Design the driven gear of a robot's track drive, one at each of four wheels.

- It sits on a 30 mm hollow shaft and takes its torque through an 8 x 7 x 20 mm parallel key, which stands 3 mm out of the shaft. It must not creep along the shaft.
- It meshes with a hardened steel pinion of 20 teeth, module 1.5, 20° pressure angle, with 45 mm between centres. The ratio is 2:1.
- The wheel takes 4.9 N m for long and 15 N m at peak, at up to 150 rpm, both ways.
- The chamber around it is 65 mm across and 25 mm long, and some dust gets in.
- The robot is lifted by hand, so mass counts.
- Yearly need: eight.

A 2:1 ratio with a 20-tooth pinion gives 40 teeth, 63 mm over the tips, which leaves 1 mm all round in the chamber.

At peak the teeth carry 15 / 0.03 = 500 N. Over a 12 mm face that is 500 / (12 x 1.5 x 0.39) = 71 MPa at the root, which 7075-T6 bears. The gear weighs about 0.09 kg; in steel it would be 0.25. Hard anodising protects the flanks against the steel pinion.

The blank is turned and hobbed, and the keyway is broached. A hub extends the gear to 20 mm, the key's full length. At 46 mm across, it leaves 4.7 mm of metal over the keyway for an M4 set screw, which presses on the key and stops the gear from creeping. Each tooth is thinned by 0.12 mm to give backlash.

CAD program (build123d, mm):

```python
"""Track gear."""

import math
from build123d import *

EDGE = 0.5  # lead-in on turned ends and bores
SLEEVE_D = 30
SLEEVE_KEY = (8, 7, 4, 3.3)
MODULE = 1.5
BACKLASH = 0.12
TRACK_TEETH = 40
GEAR_FACE = 12
GEAR_L = 20
TRACK_HUB = 46
UP = (Align.CENTER, Align.CENTER, Align.MIN)
DOWN = (Align.CENTER, Align.CENTER, Align.MAX)
CUT = Mode.SUBTRACT


def polar(radius, angle, centre=(0, 0)):
    return centre[0] + radius * math.cos(math.radians(angle)), centre[1] + radius * math.sin(math.radians(angle))


def frame(origin, z, x=None):
    return Plane(origin=origin, x_dir=x, z_dir=z).location


def drilled(d, depth):
    Cylinder(d / 2, depth, align=DOWN, mode=CUT)


def keyway(bore, key, length):
    Box(bore / 2 + key[3], key[0], length, align=(Align.MIN, Align.CENTER, Align.MIN), mode=CUT)


def gear_outline(teeth, backlash, turn=0):
    """20 degree involute teeth; one stands on the x axis."""
    pitch = MODULE * teeth / 2
    base, root, tip = pitch * math.cos(math.radians(20)), pitch - 1.25 * MODULE, pitch + MODULE
    involute = lambda r: math.tan(a := math.acos(min(base / r, 1))) - a
    half = lambda r: math.degrees((math.pi * MODULE / 2 - backlash) / (2 * pitch) + involute(pitch) - involute(r))
    low = max(base, root)
    with BuildSketch() as outline:
        with BuildLine():
            for k in range(teeth):
                middle = turn + 360 * k / teeth
                flank = lambda r, s: polar(r, middle + s * half(r))
                for s in (-1, 1):
                    ThreePointArc(flank(low, s), flank((low + tip) / 2, s), flank(tip, s))
                    if low > root:
                        Line(flank(root, s), flank(low, s))
                ThreePointArc(flank(tip, -1), polar(tip, middle), flank(tip, 1))
                Line(flank(root, 1), polar(root, middle + 360 / teeth - half(root)))
        make_face()
    return outline.sketch


teeth = TRACK_TEETH
hub = TRACK_HUB
bore = SLEEVE_D
key = SLEEVE_KEY

with BuildPart() as gear:
    extrude(gear_outline(teeth, BACKLASH), amount=GEAR_FACE, dir=(0, 0, 1))
    Cylinder(hub / 2, GEAR_L, align=UP)
    Cylinder(bore / 2, GEAR_L, align=UP, mode=CUT)
    chamfer(gear.edges().filter_by(GeomType.CIRCLE).filter_by(lambda e: e.is_closed and (abs(e.radius - bore / 2) < 0.01 or e.center().Z > GEAR_L - 1)), EDGE)
    keyway(bore, key, GEAR_L)
    with Locations(frame((hub / 2, 0, (GEAR_FACE + GEAR_L) / 2), (1, 0, 0))):
        drilled(4, hub / 2)  # set screw on the key

result = gear.part
```
